We need 30,000 a year of the electrode that starts the arc in a lightning spark gap: a spark must jump from its inner edge across a 0.1 mm film to the nozzle, 1 mm behind the wall of the 5 mm arc channel. It lies on a seat round a 12.3 mm bore, in a recess 14.8 mm across and 0.45 mm deep, and the film, whose bore is 7 mm, is pressed on its front. Taking the seat as datum, a contact with a 3 mm head presses radially inward 4.2 mm behind it and stops 7.9 mm from the axis; there a notch 4.3 mm wide and 6.3 mm deep gives access, and its floor lies 7.4 mm from the axis. Where the seat meets that floor, a 0.6 mm chamfer, 3.8 mm wide, leaves room for the inside of a bend. The part carries trigger current for microseconds and meets arc heat at its edge.

One piece has to offer a spark edge at the front and a contact face at the side, so it is a flat plate with a tab bent back at 90°. A progressive die makes it from 0.5 mm stainless strip, which resists scaling near the arc better than copper would.

The 7 mm hole puts the edge 3.5 mm from the axis, 1 mm behind the channel's wall and level with the film's bore. At 0.5 mm the plate stands 0.05 mm out of its recess, so the nozzle clamps the film on metal.

The plate is an octagon 13.4 mm across flats. It overlaps the 12.3 mm bore by 0.55 mm at each flat, and its corners, 14.5 mm across, still enter the recess. The tab leaves from a flat that ends 0.2 mm before the bend, so no relief cuts are needed.

The tab is 3.4 mm wide and reaches 5.9 mm back, which covers the whole 3 mm contact head. It fills the 0.5 mm between notch floor and contact, so the pressure does not bend it.

The part in FreeCAD (millimetres):

```python
"""Trigger electrode."""

import math

import FreeCAD as App
import Part
from FreeCAD import Vector

IGNITION_D = 7
TRIGGER_AF, TRIGGER_T, TRIGGER_TAB_R, TRIGGER_TAB = 13.4, 0.5, 7.4, (3.4, 5.9)

# Octagonal plate with flats on the x and y axes
corner_r = TRIGGER_AF / 2 / math.cos(math.radians(22.5))
corners = []
for i in range(8):
    a = math.radians(22.5 + 45 * i)
    corners.append(Vector(corner_r * math.cos(a), corner_r * math.sin(a), 0))
plate = Part.Face(Part.makePolygon(corners + corners[:1])).extrude(Vector(0, 0, TRIGGER_T))

# Bent strip from the middle of the plate out and down, inside radius TRIGGER_T
y = -TRIGGER_TAB[0] / 2
bend_x, bend_z = TRIGGER_TAB_R - TRIGGER_T, -TRIGGER_T
r_in, r_out = TRIGGER_T, 2 * TRIGGER_T
c45 = math.cos(math.radians(45))

p1 = Vector(0, y, 0)
p2 = Vector(0, y, TRIGGER_T)
p3 = Vector(bend_x, y, TRIGGER_T)
p4 = Vector(bend_x + r_out, y, bend_z)
p5 = Vector(bend_x + r_out, y, -TRIGGER_TAB[1])
p6 = Vector(bend_x + r_in, y, -TRIGGER_TAB[1])
p7 = Vector(bend_x + r_in, y, bend_z)
p8 = Vector(bend_x, y, 0)
mid_out = Vector(bend_x + r_out * c45, y, bend_z + r_out * c45)
mid_in = Vector(bend_x + r_in * c45, y, bend_z + r_in * c45)

side = Part.Wire([
    Part.LineSegment(p1, p2).toShape(),
    Part.LineSegment(p2, p3).toShape(),
    Part.Arc(p3, mid_out, p4).toShape(),
    Part.LineSegment(p4, p5).toShape(),
    Part.LineSegment(p5, p6).toShape(),
    Part.LineSegment(p6, p7).toShape(),
    Part.Arc(p7, mid_in, p8).toShape(),
    Part.LineSegment(p8, p1).toShape(),
])
strip = Part.Face(side).extrude(Vector(0, TRIGGER_TAB[0], 0))

hole = Part.makeCylinder(IGNITION_D / 2, TRIGGER_T + 2, Vector(0, 0, -1))
electrode = plate.fuse(strip).cut(hole).removeSplitter()

result = electrode
Part.show(result)
```
